Design the link that carries a hip drive's motion up to the hip of a walking robot, between two parallel 45 mm levers whose 14 mm pins are 165 mm apart. Each pin runs in a flanged bush, 16 mm outside and 8 mm long including its 1 mm flange, and there are 12 mm between the lever's face and the next fixed part. It pushes and pulls with up to 9.4 kN while swinging 65° each way, and with the leg fully forward its centre line passes 19 mm from the hip axis, beside a round boss of 23 mm; 40 a year.

The boss decides the width. Its radius is 11.5 mm and the centre line passes at 19 mm, so a rod 14 mm wide clears it by 0.5 mm and a wider one would soon touch. With so little section I choose 42CrMo4, milled from plate and blackened.

Thickness is 7 mm, to match the bush behind its flange. The shank then carries 9,400 / (14 × 7) = 96 MPa. As a strut with pinned ends it buckles at about 30 kN, three times the load. The eyes are 26 mm across round a 16 mm bore, which leaves about 69 mm² and 137 MPa in tension.

Radii of 20 mm lead from eye to shank. Both bores are reamed in one set-up to hold the 165 mm that keeps the levers parallel, and each has a 1.2 mm chamfer for the bend under the bush's flange.

The model, in FreeCAD:

```python
"""Hip rod. With crank and lever of one length it makes a parallelogram"""

import math
import FreeCAD as App
import Part
from FreeCAD import Vector

BUSH_MOUTH = 1.2
LINK_T = 7
HIP_DRIVE_Z = -165
HIP_PIN = 14


def polar(radius, angle, centre=(0, 0)):
    return Vector(centre[0] + radius * math.cos(math.radians(angle)), centre[1] + radius * math.sin(math.radians(angle)), 0)


def lobes(*circles):
    """A face like a belt run anticlockwise round circles (u, v, radius); it passes inside those with a negative radius."""
    angles = []
    for a, b in zip(circles, [*circles[1:], circles[0]]):
        angles.append(math.degrees(math.atan2(b[1] - a[1], b[0] - a[0]) - math.acos((a[2] - b[2]) / math.dist(a[:2], b[:2]))))
    edges = []
    for i, c in enumerate(circles):
        before, after = angles[i - 1], angles[i]
        turn = (after - before) % 360 if c[2] > 0 else -((before - after) % 360)
        start, middle, end = [polar(c[2], angle, c) for angle in (before, before + turn / 2, after)]
        edges.append(Part.Arc(start, middle, end).toShape())
        following = circles[(i + 1) % len(circles)]
        edges.append(Part.LineSegment(end, polar(following[2], after, following)).toShape())
    return Part.Face(Part.Wire(edges))


def seats(points, diameter, depth, mouth):
    """Bores with a lead-in at start."""
    tools = []
    for x, y in points:
        tools.append(Part.makeCylinder(diameter / 2, depth, Vector(x, y, 0)))
        tools.append(Part.makeCone(diameter / 2 + mouth, diameter / 2 - mouth, 2 * mouth, Vector(x, y, 0)))
    return tools


length = -HIP_DRIVE_Z
part = lobes((0, 0, 13), (27, 21, -20), (27, length - 21, -20), (0, length, 13), (-27, length - 21, -20), (-27, 21, -20)).extrude(Vector(0, 0, LINK_T))
for tool in seats([(0, 0), (0, length)], HIP_PIN + 2, LINK_T, BUSH_MOUTH):
    part = part.cut(tool)

result = part.removeSplitter()
Part.show(result)
```
